We need the left wall of a benchtop incubator's housing. Heights are from the bench, depths from the cabinet's front face, widths from its centre line.

- Outer face: at 340 mm, from 12 to 815 mm up. The wall also closes the front as far in as 275 mm, where the front frame begins.
- Two door strikers, 20 x 2.5 mm, pass through the front at 323 mm, 95 and 785 mm up. Their M5 screws are at 108 and 772 mm.
- At 300 mm come a catch's M4 screws, 422 and 458 mm up, and M5 blanking screws, 243 and 637 mm up. Steel behind holds all these threads.
- A rear wall lies on at 729 mm deep, with 4.2 mm sheet screws at 328 mm, 90, 440 and 790 mm up. A plate 628 mm wide must first pass in there.

Base and top panel lap the inside. The front post passes on about 155 N. Users wipe it with ethanol. We build 1,500 a year.

The wall has to close two faces, hold the rear wall's screws and still let wide parts in from behind. One sheet does this: 1 mm DC01, laser cut and folded twice, then spot welded to its neighbours and powder coated.

The front return is 65 mm wide, from 340 to 275 mm, and runs the full height. The cabinet's outer corner is therefore a bend, with no seam to dress. The rear lip is 22 mm. With the same lip opposite, the opening is 680 - 2 x 22 = 636 mm, which leaves the 628 mm plate 4 mm at each side.

The lip has three 3.2 mm pilot holes, in which the sheet screws cut their own thread. In front, the holes only let screws pass: 4.6 mm for M4 and 5.5 mm for M5. The striker slots are 20.6 x 5.6 mm, so a striker has 0.3 mm at each side. Top and bottom stay unfolded, as the base and top panel bring the flanges.

The model, in CadQuery:

```python
"""Left side."""

import cadquery as cq

WIDTH, DEPTH, TOP, UNDER, MID = 680, 730, 815, 12, 440
SHEET = 1
SEAM = 275
REAR_LIP = 22
HALF = WIDTH / 2
PILOT, CLEAR4, CLEAR5 = 3.2, 4.6, 5.5  # for ST4.2 screws, past M4 and ST4.2, past M5
CATCH_X = -300
CATCH_SCREW = 18
BRACKET_W = 20
STRIKER_X = -323
STRIKER_DZ = 345
STRIKER_T = 2.5
BEND = 2 * SHEET  # outer radius
BACK = DEPTH - SHEET

STRIKER_Z = (MID - STRIKER_DZ, MID + STRIKER_DZ)
STRIKER_SCREWS = [(STRIKER_X, STRIKER_Z[0] + 13), (STRIKER_X, STRIKER_Z[1] - 13)]
STRIKER_WINDOWS = [(STRIKER_X, STRIKER_Z[0] + 1.25), (STRIKER_X, STRIKER_Z[1] - 1.25)]
BLANK_SCREWS = [(CATCH_X, MID + dz) for dz in (-197, 197)]
CATCH_SCREWS = [(CATCH_X, MID + dz) for dz in (-CATCH_SCREW, CATCH_SCREW)]
REAR_SCREWS = [(12 - HALF, z) for z in (90, MID, 790)]


def pierce(places, d, y=0, length=16):
    return cq.Workplane("XZ", origin=(0, y, 0)).pushPoints(places).circle(d / 2).extrude(length / 2, both=True)


def window(places, w, h, length=16):
    return cq.Workplane("XZ").pushPoints(places).rect(w, h).extrude(length / 2, both=True)


# The bent sheet, seen from above: front flange, side, rear lip
panel = (
    cq.Workplane("XY", origin=(0, 0, UNDER))
    .moveTo(-SEAM, 0)
    .lineTo(-HALF + BEND, 0)
    .tangentArcPoint((-BEND, BEND))
    .lineTo(-HALF, BACK - BEND)
    .tangentArcPoint((BEND, BEND))
    .lineTo(-HALF + REAR_LIP, BACK)
    .line(0, -SHEET)
    .lineTo(-HALF + BEND, BACK - SHEET)
    .tangentArcPoint((-SHEET, -SHEET))
    .lineTo(-HALF + SHEET, BEND)
    .tangentArcPoint((SHEET, -SHEET))
    .lineTo(-SEAM, SHEET)
    .close()
    .extrude(TOP - UNDER)
)

result = (
    panel
    .cut(pierce(REAR_SCREWS, PILOT, y=DEPTH))
    .cut(pierce(CATCH_SCREWS, CLEAR4))
    .cut(pierce(STRIKER_SCREWS + BLANK_SCREWS, CLEAR5))
    .cut(window(STRIKER_WINDOWS, BRACKET_W + 0.6, 2 * STRIKER_T + 0.6))
)
```
